The job is to hold the front end of a stainless dust band, 26 wide and 0.15 thick, on top of a stage's front block, and to let the fitter set its tension.

The block has two M3 threads, 9 to each side of the centre line. The band has slots 3.4 by 6 there. Measured from the screws' line, a front cap stands 10.5 ahead; its raised nose is 40 wide and its top is 2.65 above the block. The clamp should continue that nose without a step. Behind, the moving table's end can come to 7.5 in a hard overrun. Dry hall; the part is seen. 200 a year.

A flat plate does it. It lies on the 0.15 band, so a thickness of 2.5 brings its top level with the nose at 2.65. That is also thick enough for M3 countersunk heads to sit flush.

It is 40 wide like the nose and covers the band with 7 to spare on each side. It reaches 10 ahead of the screws, 0.5 short of the cap, and 6 behind them, 1.5 short of the table at its worst.

Tension is set in the band's slots: pull, then tighten. The plate's own holes are round, so it stays in line with the cap.

It is laser-cut from S235, then drilled and countersunk. Being visible mild steel, it is painted black.

The model, in build123d:

```python
"""Front clamp. Origin: on its underside, between its screws."""

from build123d import *

BASE_Y = 2
CLEARANCE = {2: 2.4, 2.5: 2.9, 3: 3.4, 4: 4.5, 5: 5.5}
SUNK_HEAD = 6.72
CLAMP_SCREW_X = 9
CLAMP_SCREW_Y = (12.5, 463.5)
NOSE_W, FRONT_CLAMP_L, FRONT_CLAMP_T = 40, 16.5, 2.5
UP = (0, 0, 1)
UNDER = (Align.CENTER, Align.CENTER, Align.MAX)


def rectangle(u0, u1, v0, v1, radius=0):
    return [(u0, v0, radius), (u1, v0, radius), (u1, v1, radius), (u0, v1, radius)]


def outline(corners, plane=Plane.XY):
    """A sketch through corners (u, v, radius)."""
    with BuildSketch(plane) as sketch:
        Polygon(*[corner[:2] for corner in corners], align=None)
        for u, v, radius in corners:
            if radius:
                fillet(sketch.vertices().sort_by_distance((u, v, 0))[0], radius)
    return sketch.sketch


def mirrored(x, y, z):
    return [(x, y, z), (-x, y, z)]


def hole(diameter, deep, lead_in=0):
    Cylinder(diameter / 2, deep, align=UNDER, mode=Mode.SUBTRACT)
    if lead_in:
        Cone(diameter / 2, diameter / 2 + lead_in, lead_in, align=UNDER, mode=Mode.SUBTRACT)


def countersunk(deep):
    hole(CLEARANCE[3], deep, (SUNK_HEAD - CLEARANCE[3]) / 2)


FRONT_CLAMP = rectangle(-NOSE_W / 2, NOSE_W / 2, BASE_Y + 0.5 - CLAMP_SCREW_Y[0], BASE_Y + FRONT_CLAMP_L - CLAMP_SCREW_Y[0], 1)

with BuildPart() as clamp:
    extrude(outline(FRONT_CLAMP), FRONT_CLAMP_T, dir=UP)
    with Locations(*mirrored(CLAMP_SCREW_X, 0, FRONT_CLAMP_T)):
        countersunk(FRONT_CLAMP_T)

result = clamp.part
```
